In a hand-crank drive, a bronze worm wheel sits on its shaft through a one-way roller clutch. The clutch passes on torque but shouldn't have to centre the wheel, so one side of the wheel needs a small bearing of its own.

- Shaft: hardened and ground to 20.00 mm, the full size that the clutch's rollers need.
- Wheel: a bore of 25.96 mm, of which 3 mm is left free beside the clutch.
- When cranked by hand, wheel and shaft turn together, and the teeth load this side with up to 0.6 kN.
- When a motor drives the shaft at about 15 rpm, the wheel stands still and the shaft slides inside it, unloaded.
- Packed in grease. 2,000 a year.

It slides only when unloaded and is loaded only when nothing slides, so a plain ring is enough; needles would be wasted here. I turn it from cast bronze CuSn12 tube in one chucking, so that bore and outside run true to each other. Bronze is kind to the ground shaft and expands with the wheel.

The ring is 3 mm wide and fills the free end of the bore. Over 20 x 3 mm, 0.6 kN presses with 10 MPa.

The fits take some thought. The shaft can't be made smaller, because the clutch needs its full 20 mm, so all the running play has to be in the ring. I turn the outside to 26.025 mm, which is 0.065 mm more than the wheel's bore, and the inside to 20.10 mm. Pressing it in closes the bore by about half of its play, and some 0.05 mm is left to run on.

With sharp edges, a ring this narrow and 0.065 mm oversize would tilt and shave the wheel's bore as it goes in. So the outside has a lead chamfer at the end that enters first, 0.5 mm long at 15 degrees. That takes 0.27 mm off the diameter there, so the ring enters freely and lines itself up.

The model, in build123d:

```python
"""Wheel ring."""

from build123d import *

RUN = 0.05  # play at each side of the shaft, before the ring is pressed in
PRESS = 0.025
WIDTH = 566
CLUTCH_BORE = 20
CLUTCH_D = 26
WHEEL_RING_W = 3
LEAD_L, LEAD_DEPTH = 0.5, 0.134  # lead chamfer of 15 degrees, at the end that enters the wheel first
UP = (Align.CENTER, Align.CENTER, Align.MIN)


def bore(diameter, place=(0, 0, 0), way=(0, 0, 1), depth=None):
    """A hole in the piece at hand: right through, or from place along way."""
    with Locations(Plane(place, z_dir=way)):
        Cylinder(diameter / 2, depth or 2 * WIDTH, align=UP if depth else Align.CENTER, mode=Mode.SUBTRACT)


outside = CLUTCH_D + PRESS
inside = CLUTCH_BORE + 2 * RUN
length = WHEEL_RING_W

with BuildPart() as sleeve:
    Cylinder(outside / 2, length - LEAD_L, align=UP)
    with Locations((0, 0, length - LEAD_L)):
        Cone(outside / 2, outside / 2 - LEAD_DEPTH, LEAD_L, align=UP)
    bore(inside)

result = sleeve.part
```
